- Job: under the top plate of a folding drone, it holds an unfolded arm by a hook, and frees it after a quarter turn by hand.
- Datum: its upright turning axis, at the plate's underside. "Out" is toward the arm.
- Plate: 2 mm thick, with a 6.1 mm hole centred 0.1 mm inboard of the axis. A quarter-circle slot, 3.7 mm wide at 10.5 mm radius, is there to end the turn. Seen from above, it starts straight inboard of the axis, where the latch is shut, and runs counterclockwise to open.
- Hand lever: its underside is 3.2 mm up. It has a socket 6.05 mm across with flats 4.85 mm apart, 4.5 mm deep, and an M2.5 screw on the axis. An O-ring between lever and plate keeps the cam up against the plate, and a ball detent in the lever holds both ends of the turn.
- Hook: 10 mm wide, with its face 11.5 mm out, crowned to 9 mm radius, from 5 to 8.5 mm below the plate. It pulls outward with up to 120 N.
- The arm must be drawn tight against its stop, past the hinge's play.
- Room: 15.8 mm radius, between the hinge's cheeks.
- 8,000 a year, used outdoors.

The cam needs a curved holding face, a journal, flats and a stop in one small piece. At 8,000 a year that suits a zinc die casting; only the M2.5 hole is drilled and tapped afterwards.

The body is a 30 mm disc, 4 mm thick, which turns inside the 15.8 mm radius. It is cut down to 13 mm wide, so that after a quarter turn it no longer reaches over the hook's face. At one end a skirt goes down to 8 mm and stands in front of the hook. Turned a quarter, the skirt lies to the side and the hook is free.

The skirt's inner face is an arc of about 11.5 mm radius, centred 0.7 mm off the axis. It closes on the crowned hook as it turns, and so pulls the arm home. Straight ends beside the arc lead the hook in.

One size of arc can't surely hold every arm tight. The middle size closes only 0.03 mm past the hook's place, while the casting, the plate's hole and the hook can each be about 0.05 mm off; alone, it could let the peg end the turn with the hook still up to 0.12 mm loose. A single arc small enough for every arm would stop some cams about 25 degrees short, where the detent's ball misses its hole. So the cam is cast with seven arc radii, from 11.39 to 11.69 mm in steps of 0.05 mm, and at assembly each arm gets the largest that grips the hook before the peg reaches the slot's end. The cam then stops up to about 4 degrees short, where the detent's ball already dips into its hole and presses the cam shut.

One die makes all seven, with an exchangeable core for each arc, so that each size is cast in the number that assembly uses. One to seven raised dots under the disc tell the sizes apart; they are 0.3 mm high and never come over the hook. The model shows the middle size, with four dots. When an arm or a cam is replaced, the size is chosen again in the same way.

A 5.9 mm journal runs in the plate. Above it, flats 4.7 mm apart drive the lever's socket. A 3.2 mm peg, 1.8 mm high, runs in the slot and stays below the plate's top face.

The model, in CadQuery:

```python
"""Latch cam."""

import math
import cadquery as cq

GAP = 40
TOP_T = 2
PIN_UP = 6
ROOF = GAP - PIN_UP
HOOK_X = -14.5
HOOK_TOP = 29
HOOK_R = 9
LATCH_X = -26
JOURNAL_D = 5.9
JOURNAL_FLATS = 4.7
SPIGOT_H = 4.5
SPIGOT_DRAFT = 1.2
RING_GAP = 1.2
CAM_R, CAM_W, CAM_T, SKIRT_H, SKIRT_LEAD, CAM_DRAFT, SKIRT_DRAFT = 15, 13, 4, 8, 10.7, 2, 1.5
SKIRT_OFF, SKIRT_DRAW = 0.7, 0.03  # the skirt is eccentric: it closes 0.3 on the hook in the last 25 degrees of turn, the final 0.03 of it to draw the arm tight onto its stop
GRADE, GRADE_STEP = 4, 0.05  # the arc's size, 1 to 7, each from its own core in the die: an arm gets the largest that grips its hook
MARK_X, MARK_PITCH, MARK_H = -12, 1.5, 0.3  # as many raised dots under the disc as the grade
SKIRT_R = math.hypot(HOOK_X - HOOK_R - LATCH_X, SKIRT_OFF) + HOOK_R - SKIRT_DRAW - (ROOF - CAM_T - HOOK_TOP) * math.tan(math.radians(SKIRT_DRAFT)) + (GRADE - 4) * GRADE_STEP
PEG_R = 10.5
PEG_D = 3.2
PEG_H = 1.8

spigot_z = TOP_T + RING_GAP

y = CAM_W / 2
x = math.sqrt(CAM_R**2 - y**2)
outline = (
    cq.Sketch()
    .segment((-x, -y), (x, -y))
    .arc((x, -y), (CAM_R, 0), (x, y))
    .segment((x, y), (-x, y))
    .arc((-x, y), (-CAM_R, 0), (-x, -y))
    .assemble()
    .vertices()
    .fillet(1)
)
cam = cq.Workplane("XY").placeSketch(outline).extrude(-SKIRT_H, taper=CAM_DRAFT)

arc = (
    cq.Workplane("XY", origin=(0, -SKIRT_OFF, -CAM_T))
    .circle(SKIRT_R)
    .extrude(CAM_T - SKIRT_H - 1, taper=-SKIRT_DRAFT)
)
lead = (
    cq.Workplane("XY", origin=(SKIRT_LEAD - CAM_R, 0, -CAM_T))
    .rect(2 * CAM_R, 2 * CAM_R)  # its straight ends draw the hook in
    .extrude(CAM_T - SKIRT_H - 1, taper=-SKIRT_DRAFT)
)
cam = cam.cut(lead).cut(arc)  # leaves the skirt that holds the hook

dot = cq.Solid.makeCone(0.4, 0.6, 2 * MARK_H)  # half sunk in the disc
marks = (
    cq.Workplane("XY", origin=(0, 0, -CAM_T - MARK_H))
    .pushPoints([(MARK_X + i * MARK_PITCH, 0) for i in range(GRADE)])
    .eachpoint(lambda loc: dot.moved(loc), True)
)

journal = cq.Workplane("XY").circle(JOURNAL_D / 2).extrude(spigot_z)
flats = (
    cq.Workplane("XY", origin=(0, 0, spigot_z))
    .rect(2 * JOURNAL_D, JOURNAL_FLATS)
    .extrude(SPIGOT_H, taper=SPIGOT_DRAFT)
)
spigot = (
    cq.Workplane("XY", origin=(0, 0, spigot_z))
    .circle(JOURNAL_D / 2)
    .extrude(SPIGOT_H, taper=SPIGOT_DRAFT)
    .intersect(flats)
)
peg = cq.Workplane("XY", origin=(-PEG_R, 0, 0)).circle(PEG_D / 2).extrude(PEG_H)

result = (
    cam.union(marks)
    .union(journal)
    .union(spigot)
    .union(peg)
    .pushPoints([(0, 0)])
    .circle(1.25)  # M2.5
    .cutThruAll()
)
```
